Between the handle housing of a golf trolley and each rubber grip there is a 3 mm gap, to be filled by a bright trim piece. From the trolley's middle, the housing's sleeve, 34 mm across, ends at 58 mm and the grip, also 34 mm across, begins at 61 mm. Through both runs a handlebar of 16 mm tube, which from 61 mm outward bends by 12° on a 50 mm radius. The trim goes on over the bar's open end and carries no load. Hands, sweat and rain touch it. The yearly number is 16,000.

Bright trim that is handled daily needs a hard finish, and a plating-grade ABS takes chrome well. A metal ring would have to be turned and polished, at more cost for a part without load.

The ring is 3 mm wide and fills the gap. Its bore starts at 16.5 mm and opens to 16.7 mm toward the grip. On the 50 mm bend, a bar bows by only 0.02 mm over that width, so the bow itself does not stop the ring, even with 20 µm of plating. But a bore of 16.2 mm, plated to 16.16 mm, would then leave only 0.14 mm for the tube's tolerance and its widening in the bend, and a widening of 1%, or 0.16 mm, would jam the ring. The bore of 16.5 mm, plated to 16.46 mm, leaves 0.44 mm: 0.16 mm for that widening and 0.28 mm for the tolerance.

Outside it tapers from 34.5 mm beside the sleeve to 34 mm at the grip, where the edge is rounded by 0.8 mm. It therefore stands 0.3 mm proud of the sleeve, which hides small errors of alignment, and it has no sharp plated edge toward the grip. Nor has it one toward the sleeve: left sharp, that edge would stand 0.3 mm proud where a hand can rub along it, so it is rounded by 0.3 mm. The tool parts at the top of this round, and any flash there is removed before plating. The bore's play lets the ring drop by 0.23 mm on the bar, which would leave it hardly proud on top, so it is held central while the grip is pushed up against it. Bore and outside both taper slightly, so it leaves a plain two-part tool.

The model, in CadQuery:

```python
"""Grip ring. Z = 0 is the face on the housing's sleeve, 58 mm from the trolley's middle; Z points outward, to the grip."""

import cadquery as cq

BAR_D = 16
GRIP_D = (34, 26)
RING_W = 3

r = GRIP_D[0] / 2
ring = (
    cq.Workplane("XZ")
    .polyline([(BAR_D / 2 + 0.25, 0), (r + 0.3, 0), (r, RING_W), (BAR_D / 2 + 0.35, RING_W)])  # the bore passes the bar's bend, plated
    .close()
    .revolve(360, (0, 0, 0), (0, 1, 0))
    .faces("<Z")
    .edges(cq.selectors.RadiusNthSelector(-1))
    .fillet(0.3)
    .faces(">Z")
    .edges(cq.selectors.RadiusNthSelector(-1))
    .fillet(0.8)
)

result = ring
```
